We need the fixed core of a direct-drive rotor motor, 360 a year. Heights count from the face of its mount, which has a 72 pilot bore and six M8 threads on a 140 circle. This face is 176 across; beyond it the mount lies 5 mm lower, and the arm 3 mm.

A stator ring of 200 bore is bonded on between 40 and 76. The shaft runs in two ball bearings: 30 x 62 x 16 from height 1, and 40 x 68 x 15 from height 106. The upper one needs a 3 mm wave spring under it. The lower one must hold the shaft both ways, since half of the motors hang upside down; thrust is 1.1 kN. The rotor also tilts the shaft with 440 N m and turns the stator with up to 110 N m.

A bell 260 across turns round all this, from height 30 up. Its windows, between radius 60 and 123, are the only way in for a screwdriver. The winding heats up and needs air, and rain must run out. Its cable, 22 thick, leaves toward the mount at radius 113.

The bearings' centres are 104 apart, so 440 N m puts 4.2 kN on each. Both sit in one slim hub, 74 across and 122 high, turned from 7075. It is 3 mm thick round the upper bearing.

The lower bearing lies between a shoulder and a circlip, which holds it against pull and push. The upper bore runs 3 mm deeper than its bearing, for the wave spring.

Six ribs, 2.5 thick, tie the hub to the stator's seat, a ring only 2 mm thick. The pockets between them are milled down to a 5 mm floor. The six M8 holes lie in these pockets, right under the bell's windows. Six curved slots, 16 wide, let air in through the floor and water out. The mount's face covers their inner 7 mm; the outer 9 mm is open.

Round the foot stand 24 fins, 26 high. They end at radius 116 and height 26, below the bell's mouth. The gaps between them are 24 wide, so that the cable passes. A 6 mm pilot centres the base in its mount.

The part in CadQuery (millimetres):

```python
"""Motor base."""

import math
import cadquery as cq

BASE_CIRCLE, BASE_PILOT, PILOT_L, BASE_FLOOR = 140, 72, 6, 5  # motor base: 6 x M8 on 140, pilot 72
FIN_R, FIN_H, FIN_COUNT, FIN_GAP, FIN_ROOT, FIN_CORNER = 116, 26, 24, 24, 101, 8.5
STATOR_BORE = 200
STATOR_Z = 40
STACK = 36
HUB_R, HUB_TOP, RIB, SEAT_WALL, BASE_SLOT = 37, 122, 2.5, 2, (89, 16, 40)  # the slots' radius, width and angle
LOWER_BEARING_Z = 1
UPPER_BEARING_Z = 106
WAVE_SPRING_H = 3
LOWER_BEARING, UPPER_BEARING = (30, 62, 16), (40, 68, 15)  # 6206 and 6008, far apart for the rotor's tilting moment of 440 N m
CLEAR = {3: 3.4, 4: 4.5, 5: 5.5, 6: 6.6, 8: 9, 10: 11, 12: 13}


def polar(radius, angle):
    return radius * math.cos(math.radians(angle)), radius * math.sin(math.radians(angle))


STATOR_TOP = STATOR_Z + STACK
LOWER_BEARING_TOP = LOWER_BEARING_Z + LOWER_BEARING[2]
SEAT_R, CLIP_GROOVE = STATOR_BORE / 2 - 0.05, (32.5, 2.15)  # groove for a DIN 472 circlip of 62
SHOULDER_R, SPRING_SEAT_R = 28, 31.5
BASE_BELOW = [(BASE_PILOT / 2 - 0.53, -PILOT_L), (BASE_PILOT / 2 - 0.03, 0.5 - PILOT_L), (BASE_PILOT / 2 - 0.03, 0), (FIN_R - 1, 0), (FIN_R, 1), (FIN_R, FIN_H)]
BASE_ABOVE = [(FIN_ROOT - 0.2, FIN_H), (FIN_ROOT - 0.2, STATOR_Z), (SEAT_R, STATOR_Z), (SEAT_R, STATOR_TOP - 0.5), (SEAT_R - 0.5, STATOR_TOP),
              (HUB_R, STATOR_TOP), (HUB_R, HUB_TOP - 0.5), (HUB_R - 0.5, HUB_TOP)]
UPPER_BORE = [(UPPER_BEARING[1] / 2 + 0.6, HUB_TOP), (UPPER_BEARING[1] / 2, HUB_TOP - 1), (UPPER_BEARING[1] / 2, UPPER_BEARING_Z - WAVE_SPRING_H),
              (SPRING_SEAT_R, UPPER_BEARING_Z - WAVE_SPRING_H), (SPRING_SEAT_R, LOWER_BEARING_TOP + 7), (SHOULDER_R, LOWER_BEARING_TOP + 3), (SHOULDER_R, LOWER_BEARING_TOP)]
LOWER_BORE = [(LOWER_BEARING[1] / 2, LOWER_BEARING_TOP), (LOWER_BEARING[1] / 2, 1 - PILOT_L), (LOWER_BEARING[1] / 2 + 0.6, -PILOT_L)]
FIN_START, SIXTHS = 7.5, range(0, 360, 60)


def make_pocket():
    """The room between two ribs, the hub and the stator's seat."""
    inner, outer = HUB_R + 0.5, STATOR_BORE / 2 - SEAT_WALL
    inner_angle = 30 - math.degrees(math.asin(RIB / 2 / inner))
    outer_angle = 30 - math.degrees(math.asin(RIB / 2 / outer))
    return (
        cq.Workplane("XY", origin=(0, 0, BASE_FLOOR))
        .moveTo(*polar(inner, -inner_angle))
        .lineTo(*polar(outer, -outer_angle))
        .threePointArc((outer, 0), polar(outer, outer_angle))
        .lineTo(*polar(inner, inner_angle))
        .threePointArc((inner, 0), polar(inner, -inner_angle))
        .close()
        .extrude(STATOR_TOP)
        .edges("|Z")
        .fillet(10.5)
    )


def make_slot():
    """A curved slot through the floor, with round ends."""
    slot_r, slot_w, slot_angle = BASE_SLOT
    inner, outer, half = slot_r - slot_w / 2, slot_r + slot_w / 2, slot_angle / 2
    return (
        cq.Workplane("XY")
        .moveTo(*polar(inner, -half))
        .threePointArc((inner, 0), polar(inner, half))
        .tangentArcPoint(polar(outer, half), relative=False)
        .threePointArc((outer, 0), polar(outer, -half))
        .tangentArcPoint(polar(inner, -half), relative=False)
        .close()
        .extrude(BASE_FLOOR)
    )


def make_motor_base():
    """Bearing hub, six ribs and the stator's seat, on a finned and slotted foot that lets the cooling air in. Its screws are reached through the bell's windows."""
    base = (
        cq.Workplane("XZ")
        .polyline(BASE_BELOW + BASE_ABOVE + UPPER_BORE + LOWER_BORE)
        .close()
        .revolve(360, (0, 0, 0), (0, 1, 0))
    )
    groove_r, groove_w = CLIP_GROOVE
    base = base.cut(cq.Workplane("XY", origin=(0, 0, LOWER_BEARING_Z)).circle(groove_r).extrude(-groove_w))

    pocket, slot = make_pocket(), make_slot()
    for turn in SIXTHS:
        base = base.cut(pocket.rotate((0, 0, 0), (0, 0, 1), turn))

    gaps = (
        cq.Workplane("XY")
        .polarArray(FIN_ROOT + 20, FIN_START, 360, FIN_COUNT)
        .rect(40, FIN_GAP)
        .extrude(FIN_H)
        .edges("|Z")
        .fillet(FIN_CORNER)
    )
    base = base.cut(gaps)

    for turn in SIXTHS:
        base = base.cut(slot.rotate((0, 0, 0), (0, 0, 1), turn))

    screws = cq.Workplane("XY").polarArray(BASE_CIRCLE / 2, 0, 360, 6).circle(CLEAR[8] / 2).extrude(BASE_FLOOR)
    return base.cut(screws)


result = make_motor_base()
```
